A servo motor turns a robot's forearm roll through this part, at up to 2,870 rpm and 36 Nm peak, in grease. Distances run from the motor's flange: the shaft is 22 mm in diameter, from a shoulder at 6 to its end at 55, with a 6 × 6 × 40 key and an M6 end thread that takes a screw and a 28 mm washer; the driven wheel, module 2 with 60 teeth, lies at 69 to 87 on an axis 85 mm away. Two other wheels on that axis, 112 mm over the tips at 45 to 63 and 100 mm at 21 to 39, stay in place while the motor is pushed in with this part on it, and 300 are needed a year.

The 85 mm centres and the 60-tooth wheel call for 25 teeth of module 2. The tips are then 54 mm across, and on the way in they pass the 112 mm wheel with 85 - 56 - 27 = 2 mm to spare.

The teeth must lie beyond the shaft's end, so a 38 mm hub carries them out to 68 to 88. That is 1 mm wider than the wheel at each side, and the contact stays full if the motor sits slightly off. The hub clears the large wheel by 10 mm.

The bore is 22 mm up to 56, then opens to 29 mm. The washer bears on that step, and its screw is reached through the wider bore. The broached keyway leaves about 5 mm of hub wall.

The tooth force is 36 Nm / 25 mm = 1.44 kN. At this speed wear matters, so the blank is 16MnCr5, turned, hobbed, case-hardened, and ground in the bore and on the flanks.

CAD program (CadQuery, mm):

```python
"""Roll pinion."""

import math
import cadquery as cq


def polar(radius, angle):
    return radius * math.cos(math.radians(angle)), radius * math.sin(math.radians(angle))


BACKLASH = 0.04
KEY_WIDTH, KEY_HUB_DEPTH = 6, 2.8
MOTOR_SHAFT, MOTOR_SHAFT_LENGTH = 22, 55
MOTOR_SHOULDER = 6  # a pinion's hub stops this far from the motor's flange
MODULE, TEETH, TEETH_START, TEETH_END = 2, 25, 68, 88
PINION_HUB, PINION_GRIP = 38, MOTOR_SHAFT_LENGTH + 1


def involute(pitch, angle, gap, radius, side):
    """A point on one flank of a gap about +x, which is so wide on the pitch radius."""
    pressure = math.radians(angle)
    roll = [math.tan(a) - a for a in (math.acos(min(pitch * math.cos(pressure) / radius, 1)), pressure)]
    return polar(radius, side * math.degrees(gap / (2 * pitch) + roll[0] - roll[1]))


def tooth_gap(module, teeth):
    """One gap between 20 degree involute teeth, about +x."""
    pitch = module * teeth / 2
    base, root, top = pitch * math.cos(math.radians(20)), pitch - 1.25 * module, pitch + 1.1 * module
    start = max(base, root)

    def flank(radius, side):
        return involute(pitch, 20, math.pi * module / 2 + BACKLASH, radius, side)

    left, right = (
        [flank(start + (top - start) * share, side) for share in (0, 0.1, 0.3, 0.6, 1)] for side in (1, -1)
    )
    return (
        cq.Workplane("XY", origin=(0, 0, TEETH_START))
        .moveTo(*flank(root, 1))
        .lineTo(*left[0])
        .spline(left[1:], includeCurrent=True)
        .lineTo(top + module, 0)
        .lineTo(*right[-1])
        .spline(right[-2::-1], includeCurrent=True)
        .lineTo(*flank(root, -1))
        .close()
        .extrude(TEETH_END - TEETH_START)
    )


edge = 0.5  # lead-in on the outside corners
hub, tip = PINION_HUB / 2, MODULE * (TEETH + 2) / 2
bore, relief = MOTOR_SHAFT / 2, 29 / 2

gear = (
    cq.Workplane("XZ")
    .polyline([
        (hub - edge, MOTOR_SHOULDER),
        (hub, MOTOR_SHOULDER + edge),
        (hub, TEETH_START),
        (tip - edge, TEETH_START),
        (tip, TEETH_START + edge),
        (tip, TEETH_END - edge),
        (tip - edge, TEETH_END),
        (relief + edge, TEETH_END),
        (relief, TEETH_END - edge),
        (relief, PINION_GRIP),
        (bore + edge, PINION_GRIP),
        (bore, PINION_GRIP - edge),
        (bore, MOTOR_SHOULDER + edge),
        (bore + edge, MOTOR_SHOULDER),
    ])
    .close()
    .revolve(360, (0, 0, 0), (0, 1, 0))
)

gap = tooth_gap(MODULE, TEETH)
for k in range(TEETH):
    gear = gear.cut(gap.rotate((0, 0, 0), (0, 0, 1), (k + 0.5) * 360 / TEETH))

keyway = cq.Workplane("XY", origin=(0, 0, MOTOR_SHOULDER)).box(
    bore + KEY_HUB_DEPTH, KEY_WIDTH, PINION_GRIP - MOTOR_SHOULDER, centered=(False, True, False)
)

result = gear.cut(keyway)
```
